Four upright pins in a pod opener push the keys of a reticle pod sideways to unlock it. A shut pod may also be set down on them, and must then be able to push them down. Heights are from the underside of the plastic slider that carries the pin.
- Slider bores: 4 mm from 0 to 3, 6 mm from 3 to 9, 7 mm from 9 to 18.3.
- A spring, 5.5 mm wide, stands in the 6 mm bore. It fills heights 3 to 15 with the pin up, and pushes with 1.9 to 4 N.
- A bought clip for a 3.2 mm groove, 0.6 mm thick, stops the pin at the slider's underside.
- The deck lies from 18.5 to 24.5, with a slot 5 mm wide.
- The tip stands at 35.5, is 3 mm thick and enters a key's 6 mm fork. It pushes with up to 12.5 N.
- Downward travel: 6 mm. A cover lies at −12.5.
- 400 a year.

The pin has to push sideways at its tip and still slide down freely. It is guided at two places far apart: the 3.85 mm shank in the slider's lowest 3 mm, and a 6.85 mm collar in the wide bore, from 15 to 18 mm. The collar is also the spring's upper seat, and after 6 mm it lands on the wide bore's floor.

Above the collar the pin tapers over 6 mm to the 3 mm asked for at the tip. The thin part starts only 0.5 mm below the deck's upper face, which keeps it short. There, 12.5 N at about 10 mm bend it with 12.5 × 10 / (π × 3³ / 32) = 47 MPa. The tip is rounded by 1.4 mm, nearly a full ball, to find the fork and to slide under a shut key.

The clip's groove lies just under the slider, and the pin ends 2.2 mm below it. Pushed down, it stays 4.3 mm above the cover.

It is turned from stainless steel 420, with shank and collar in one chucking, and hardened to 50 HRC.

The model, in CadQuery:

```python
"""Latch pin. Hardened. A spring under its collar holds it up, with its clip against the slider's boss on z = 0."""

import cadquery as cq

FOOT_H = 12
BASE_T = 40
DECK = FOOT_H + BASE_T
DECK_T = 6
CEILING = DECK - DECK_T
BOSS_H = 6.5
RAIL_H = 12
SLIDER_Z = CEILING - RAIL_H
LATCH_D = 3
LATCH_H = 11
LATCH_NOSE = 1.4
LATCH_SHANK, LATCH_TAPER, LATCH_COLLAR, LATCH_COLLAR_H, LATCH_TAIL, LATCH_PLAY = 4, 6, 7, 3, 2.2, 0.15
LATCH_FLOOR = 3
PIN_SPRING_L = 12
LATCH_Z, LATCH_COLLAR_Z = SLIDER_Z - BOSS_H, LATCH_FLOOR + PIN_SPRING_L
CLIP_BORE = 3.2
CLIP_T = 0.6
PRESS_LEAD = 0.3
RUN = 0.05

shank, neck = (LATCH_SHANK - LATCH_PLAY) / 2, LATCH_COLLAR_Z + LATCH_COLLAR_H
collar = (LATCH_COLLAR - LATCH_PLAY) / 2
tip = DECK + LATCH_H - LATCH_Z

pin = (
    cq.Workplane("XZ")
    .polyline([
        (0, -LATCH_TAIL),
        (shank, -LATCH_TAIL),
        (shank, LATCH_COLLAR_Z),
        (collar, LATCH_COLLAR_Z),
        (collar, neck),
        (shank, neck),
        (LATCH_D / 2, neck + LATCH_TAPER),
        (LATCH_D / 2, tip),
        (0, tip),
    ])
    .close()
    .revolve(360, (0, 0), (0, 1))
    .edges("<Z").chamfer(PRESS_LEAD)
    .edges(cq.selectors.RadiusNthSelector(-1)).chamfer(PRESS_LEAD)
    .edges(">Z").fillet(LATCH_NOSE)
)

# the clip's groove
groove = cq.Workplane("XY").circle(LATCH_SHANK).circle(CLIP_BORE / 2).extrude(-CLIP_T - RUN)

result = pin.cut(groove)
```
